Oil mist must not creep between a robot arm's casting and the moulded cover on either side of it, two joints per arm and 2,400 a year. The joint is flat and follows an oval: a 58 mm radius at the datum and a 56 mm radius 188 mm above it, joined by tangents, with a casting wall 5.5 mm wide along the rim and a boss of 5.7 mm radius round each screw. The cover's edge is about 3 mm wide and starts 0.3 mm inside the rim; it too widens to a boss at each screw. Five M4 screws pass through at (±49.6, 178), (±51.5, -2) and (0, -51.5) mm, each inside a collar on the cover, 6.5 mm across and 1 mm high, that stops on the casting; the screws take only 0.4 N m, and the cover is removed for service.

With 0.4 N m on five screws up to 180 mm apart, the seal must be soft, or the cover would bow between them. Closed-cell foam, 1.5 mm thick, is squeezed by a third when the collars stop at 1 mm. The squeeze doesn't depend on the fitter.

The band is 4.3 mm wide and starts 0.2 mm inside the rim, so it stays on the casting's 5.5 mm wall. The cover's edge squeezes about 3 mm of that width. From outside, the foam shows only as a thin line in the 1 mm joint. At each screw it widens to an eye round a 6.5 mm hole, so it also seals inside the screw. The holes fit the collars, which hold the gasket in place while the cover goes on.

A steel-rule die cuts the whole shape in one stroke and costs little. The outline is symmetrical about its long axis, so the same gasket fits both sides of the arm.

The model, in CadQuery:

```python
"""Arm gasket, flat on XY, with Y up the arm. The datum, the centre of the 58 mm radius, lies at (0, 152)."""

import math
import cadquery as cq

ARM_L = 340  # from the origin, on the arm's lower joint, up to the centre of the 56 mm radius
FOAM_T = 1.5
GASKET_W = 5
COLLAR = {3: 5.4, 4: 6.5}  # screw size: diameter of the collar moulded on the cover
OVAL = [(0, 152, 58), (0, ARM_L, 56)]
SCREW_INSET = 6.5
SCREWS_NEAR = [(-50, 330), (50, 330), (-51, 150), (51, 150), (0, 98)]


def outline(circles, inset=0.0):
    """Two circles (x, y, r), joined by tangents."""
    (ax, ay, ra), (bx, by, rb) = [(x, y, r - inset) for x, y, r in circles]
    ahead = math.atan2(by - ay, bx - ax)
    swing = math.acos((ra - rb) / math.hypot(bx - ax, by - ay))

    def on_a(angle):
        return ax + ra * math.cos(angle), ay + ra * math.sin(angle)

    def on_b(angle):
        return bx + rb * math.cos(angle), by + rb * math.sin(angle)

    return (
        cq.Workplane("XY")
        .moveTo(*on_a(ahead + swing))
        .threePointArc(on_a(ahead + math.pi), on_a(ahead - swing))
        .lineTo(*on_b(ahead - swing))
        .threePointArc(on_b(ahead), on_b(ahead + swing))
        .close()
    )


def cover_screws(rim, inset, spots_near):
    """(x, y, way out x, way out y) of a cover's screws, on the line that runs inside its rim.

    The screws sit on the lower round or on the straight sides.
    """
    (_, ya, ra), (_, yb, rb) = rim
    lean = math.asin((ra - rb) / (yb - ya))  # of the straight sides' normals
    spots = []
    for x, y in spots_near:
        angle = min(lean, math.atan2(y - ya, abs(x)))
        nx, ny = math.copysign(math.cos(angle), x), math.sin(angle)
        gap = ra - inset - (x * nx + (y - ya) * ny)
        spots.append((round(x + gap * nx, 1), round(y + gap * ny, 1), nx, ny))
    return spots


rim = OVAL
screws = cover_screws(rim, SCREW_INSET, SCREWS_NEAR)
m = 4

# The opening, which leaves a pad round each screw
opening = outline(rim, GASKET_W - 0.5).extrude(FOAM_T)
for x, y, nx, ny in screws:
    opening = opening.cut(outline([(x, y, m + 2), (x + 9 * nx, y + 9 * ny, m + 3)]).extrude(FOAM_T))

collars = cq.Workplane("XY").pushPoints([s[:2] for s in screws]).circle(COLLAR[m] / 2).extrude(FOAM_T)

result = outline(rim, 0.2).extrude(FOAM_T).cut(opening).cut(collars)
```
